This part keeps a 200 V winding off the iron of a fan motor's stator. Heights are from the iron's lower face.

The iron is 23 mm high, with a 26 mm bore and 65.4 mm outside. It has twelve slots between radii 21.5 and 31, separated by parallel teeth 4.6 mm wide. The slots' corners are rounded by 2 mm and their mouths are 2.4 mm wide. Each slot must still hold 400 wires of 0.25 mm at no more than half fill, and a paper wedge 6.4 x 0.5 mm behind the mouth.

At both ends the coils lie between radii 15.8 and 29.2 and stand 14 mm high; they must not touch the central tube, up to 28 mm across. Fixed parts start 18.5 mm below the iron, and the spinning rotor 20.5 mm above it. Only the rotor's hub, under 24 mm across, hangs lower, to 11.5 mm above the iron. The rotor's bore is 66 mm.

No seam may open a path to the iron. The insulation is class F and must be flame-retardant. Annual quantity: 20,000.

Separate end caps would leave a joint in every slot, where a wire could reach the iron. I therefore mould the insulation onto the finished stack in one piece, in PA6-GF30 V0. Class F means 155 °C, and many such grades are rated lower, so the order must name a heat-stabilised grade approved for class F insulation.

Core pins from both ends form the wire space and meet at mid-height. They taper by 0.5°, so the liner is 1.05 mm thick at the ends and slightly thicker in the middle. About 45 mm² is left beside the wedge; 19.6 mm² of copper fills 0.44 of it. The liner leaves the mouths open for winding, and its lips there give the wedge a seat.

End plates 1.3 mm thick cover the iron's faces out to radius 32, which is 1 mm clear of the rotor's bore. From each plate a round guard, 1.5 mm thick at its foot and 1.1 mm at its tip, starts at radius 14.3, just clear of the tube. It stands 16.5 mm high, 2.5 mm above the coils, and ends 0.7 mm short of the fixed parts below.

The part in CadQuery (millimetres):

```python
"""Slot insulator. Moulded onto the stack in one piece: two end plates with guards round the tube, and a liner through every slot."""

from math import cos, radians, tan
import cadquery as cq

DRAFT = 2
BORE_R, STACK_H, AIR_GAP = 33, 23, 0.3
SLOTS, TOOTH_W, SLOT_IN, SLOT_OUT, MOUTH = 12, 4.6, 21.5, 31, 2.4
LINER, END_PLATE, GUARD_R, GUARD_T, GUARD_H = 1.05, 1.3, 14.3, 1.5, 16.5  # slot insulator
STATOR_R = BORE_R - AIR_GAP


def lean(height, angle=DRAFT):
    return height * tan(radians(angle))


def stator_slot(inset=0):
    """One slot between two parallel teeth, less an even margin."""
    half = 180 / SLOTS
    wide = lambda x: lean(x, half) - (TOOTH_W / 2 + inset) / cos(radians(half))
    x0, x1 = SLOT_IN + inset, SLOT_OUT - inset
    points = [(x0, -wide(x0)), (x1, -wide(x1)), (x1, wide(x1)), (x0, wide(x0)), (x0, -wide(x0))]
    return cq.Sketch().polygon(points).vertices().fillet(2 - inset).reset()


def make_slot_room():
    """What a slot's liner leaves open in the upper half of the stack: the room for the wire, and the mouth."""
    depth = STACK_H / 2 + END_PLATE
    draft = lean(depth, 0.5)
    top = cq.Location((0, 0, depth))
    middle = cq.Workplane("XY", origin=(0, 0, STACK_H / 2))
    wire_room = middle.placeSketch(stator_slot(LINER + draft), stator_slot(LINER).moved(top)).loft()
    mouth = (
        cq.Workplane("XY", origin=(STATOR_R, 0, STACK_H / 2))
        .placeSketch(
            cq.Sketch().rect(8 - 2 * draft, MOUTH - 2 * draft),
            cq.Sketch().rect(8, MOUTH).moved(top),
        )
        .loft()
    )
    return wire_room.union(mouth)


room = make_slot_room()
liner = cq.Workplane("XY", origin=(0, 0, STACK_H / 2)).placeSketch(stator_slot()).extrude(STACK_H / 2)

plate, rim, draft = STACK_H + END_PLATE, STATOR_R - 0.7, lean(GUARD_H, 0.75)
section = (
    cq.Sketch()
    .polygon([
        (GUARD_R, STACK_H),
        (rim, STACK_H),
        (rim, plate),
        (GUARD_R + GUARD_T, plate),
        (GUARD_R + GUARD_T - draft, plate + GUARD_H),
        (GUARD_R + draft, plate + GUARD_H),
        (GUARD_R, STACK_H),
    ])
    .vertices(cq.selectors.NearestToPointSelector((GUARD_R + GUARD_T, plate, 0)))
    .fillet(END_PLATE / 2)
    .reset()
)

slots = cq.Workplane("XY").polarArray(0, 180 / SLOTS, 360, SLOTS)
insulator = (
    cq.Workplane("XZ")
    .placeSketch(section)
    .revolve(360, (0, 0, 0), (0, 1, 0))
    .union(slots.eachpoint(lambda loc: liner.val().moved(loc)))
    .cut(slots.eachpoint(lambda loc: room.val().moved(loc)))
    .mirror("XY", (0, 0, STACK_H / 2), union=True)
)

result = insulator
```
